We need the housing of a pipe-mounted dial gauge: IP54, -60 to +60 °C, boiler houses, no paint. Keep it light. The origin is the dial's centre, with z forward from the rearmost plane.

A 22 mm square steel bar carries the gauge. Its axis is at z 16, it leaves downward, and it ends inside at y 26. Two M3 screws enter it from behind at x ±7, y 16; their heads, 2.4 mm high, must not pass z 0.

In front, a gasket under the 96 mm glass needs an unbroken flat at z 42.4 for its 94 mm bead, which presses with 140 N. The closing ring has a 100 mm bore. Its six ribs, each spanning 22°, reach in to 98.5 mm and hook behind your edge after an 11° twist.

An 87.5 mm dial goes in from the front. Trapped air would shift the reading by 0.34 kPa per degree, so let the inside breathe through a 10 mm stick-on membrane. Yearly need: 8,000.

Light, rustproof and unpainted points to thin stainless sheet: 316, 0.76 mm thick, deep drawn, with 2.6 mm corners.

The back is dished forward so that its inner face meets the bar at z 5. The screw heads then end at z 1.8, inside the rear plane. The wall's opening is 22.2 mm square, which leaves 0.1 mm a side for a weld all round the bar.

The gasket's flat has to lie under the glass, but the wall is 99 mm across. I therefore roll in a neck of 91 mm and turn the rim out from it to 99.8 mm. The neck also makes room for the ribs behind the rim, and its 89.5 mm bore still passes the dial.

Six notches of 24° let the 22° ribs through. They go in only to 97.4 mm across, so the 94 mm bead has an unbroken seat.

A 5 mm breather hole sits in the flat of the back, beside the bar, where the membrane has room to stick.

The part in build123d (millimetres):

```python
"""Case. The rim turns out at the mouth's last corner; wider is its extra diameter before the neck is rolled in, 0 for the finished case drawn here."""

from math import cos, degrees, radians, sin
from build123d import *

M3_CLEAR = 3.4
CASE_D, DEPTH, CASE_CORNER = 99, 49, 2.6
CASE_T, WELD_GAP = 0.76, 0.1
BACK_D = (54, 74)  # the back is dished in to bear on the socket
NECK_D, NECK_Z = 91, (33, 38)  # rolled in under the ring, so that the rim's flat lies under the glass
RIM_D, RIM_R, NOTCH_D, NOTCH_ARC = 99.8, 0.8, 97.4, 24  # notches in the rim let the ribs pass
BREATHER_D, BREATHER_AT = 5, (-19, -8)  # keeps the case at ambient pressure
RING_D = 101
LIP_DROP = 1.1
RIBS = 6
RIB_FIRST = 30
RIB_LAND, RIB_BEND = (-6.5, -2.5), 3  # level stretch on which the shut ring rests, so that it can't unwind
RING_T = 0.46
RIB_DEPTH = 0.8
RIB_R = 1
GLASS_T = 3
GASKET_T = 2.5
GASKET_SQUEEZE = 0.5
SQUARE = 22
AXIS_Z = 16
CAPSULE_Y = 16
FLANGE_X = 7


def polar(r, angle):
    return r * cos(radians(angle)), r * sin(radians(angle))


BACK_Z = AXIS_Z - SQUARE / 2
GLASS_Z = DEPTH - LIP_DROP - RING_T - GLASS_T
RIM_Z = GLASS_Z - GASKET_T + GASKET_SQUEEZE - CASE_T
RIB_PATH_R = RING_D / 2 + RIB_R - RIB_DEPTH
NOTCH_START = degrees((RIB_LAND[1] - RIB_BEND / 5) / RIB_PATH_R)  # each lug ends where its rib rises again
CAPSULE_SCREWS = [(x, CAPSULE_Y) for x in (-FLANGE_X, FLANGE_X)]


def pressed(thickness, radii, *corners):
    """A round pressing, from the (r, z) corners of one face and their radii; the sheet lies to their left."""
    with BuildPart() as shell:
        with BuildSketch(Plane.XZ):
            with BuildLine():
                FilletPolyline(*corners, radius=radii)
                offset(amount=thickness, side=Side.LEFT)
            make_face()
        revolve(axis=Axis.Z)
    return shell.part


def case_cup(radii, *mouth):
    """The dished back and the wall, which goes on through the (r, z) corners of the mouth."""
    back = [(0, BACK_Z - CASE_T), (BACK_D[0] / 2, BACK_Z - CASE_T), (BACK_D[1] / 2, 0), (CASE_D / 2, 0)]
    return pressed(CASE_T, [CASE_CORNER] * 3 + radii, *back, *mouth)


NECK = [(CASE_D / 2, NECK_Z[0]), (NECK_D / 2, NECK_Z[1]), (NECK_D / 2, RIM_Z)]
mouth = NECK
wider = 0

rim_z = mouth[-1][1]
with BuildPart() as case:
    add(case_cup([CASE_CORNER] * (len(mouth) - 1) + [RIM_R], *mouth, ((RIM_D + wider) / 2, rim_z)))
    with BuildSketch(Plane.XY.offset(rim_z)):  # the notches leave six bayonet lugs on the rim
        with PolarLocations(0, RIBS, RIB_FIRST + NOTCH_START):
            Polygon((0, 0), (CASE_D, 0), polar(CASE_D, NOTCH_ARC), align=None)
        Circle((NOTCH_D + wider) / 2, mode=Mode.SUBTRACT)
    extrude(amount=CASE_T, mode=Mode.SUBTRACT)
    with BuildSketch(Plane.XZ.offset(BACK_D[1] / 2)), Locations((0, AXIS_Z)):
        Rectangle(SQUARE + 2 * WELD_GAP, SQUARE + 2 * WELD_GAP)
    extrude(amount=CASE_D, mode=Mode.SUBTRACT)
    with Locations(*CAPSULE_SCREWS):
        Hole(M3_CLEAR / 2)
    with Locations(BREATHER_AT):
        Hole(BREATHER_D / 2)

result = case.part
```
